- A wiping lip behind the brush roller of a floor robot. It stops fine dust from passing under the suction mouth.
- Seat: an upright face 145 mm long, from 2.8 to 6.5 above the floor, looking forward at the roller. The mouth is 147 long.
- Roller: 42 in diameter, its axis 17 ahead of the seat face and 21 above the floor. The lip must not touch it.
- On hard floors the lip should just clear the surface; on rugs and joints it must bend and recover.
- Dust, grit and some damp.
- Needed: 300,000 a year.

The part is a flat strip, so it is cut from EPDM sheet on a steel-rule die and needs no mould. EPDM stands damp and repeated bending.

It measures 145 × 6.2 × 1 mm. The length matches the seat and leaves 1 mm at each end of the mouth. Of its height, 3.7 is bonded to the seat and 2.5 hangs free. That is enough to fold back over a rug, and the lower edge stays 0.3 off a hard floor, so it does not drag or squeal.

The roller settles the thickness. With 1 mm, the strip's upper front edge lies √(16² + 14.5²) = 21.6 from the roller's axis, 0.6 clear of the vanes. A 2 mm strip would come to 20.9 and rub. The corners are rounded by 0.5.

CAD program (FreeCAD, mm):

```python
"""Squeegee, drawn lying on its back: y is the height above the floor, and z runs forward from the seat's face."""

import FreeCAD as App
import Part
from FreeCAD import Vector

PATH = 147
SQUEEGEE_Z, SQUEEGEE_T = (0.3, 6.5), 1

lip = Part.makeBox(
    PATH - 2,
    SQUEEGEE_Z[1] - SQUEEGEE_Z[0],
    SQUEEGEE_T,
    Vector(-PATH / 2 + 1, SQUEEGEE_Z[0], 0),
)
corners = [e for e in lip.Edges if e.BoundBox.ZLength > SQUEEGEE_T / 2]
lip = lip.makeFillet(0.5, corners)

result = lip
Part.show(result)
```
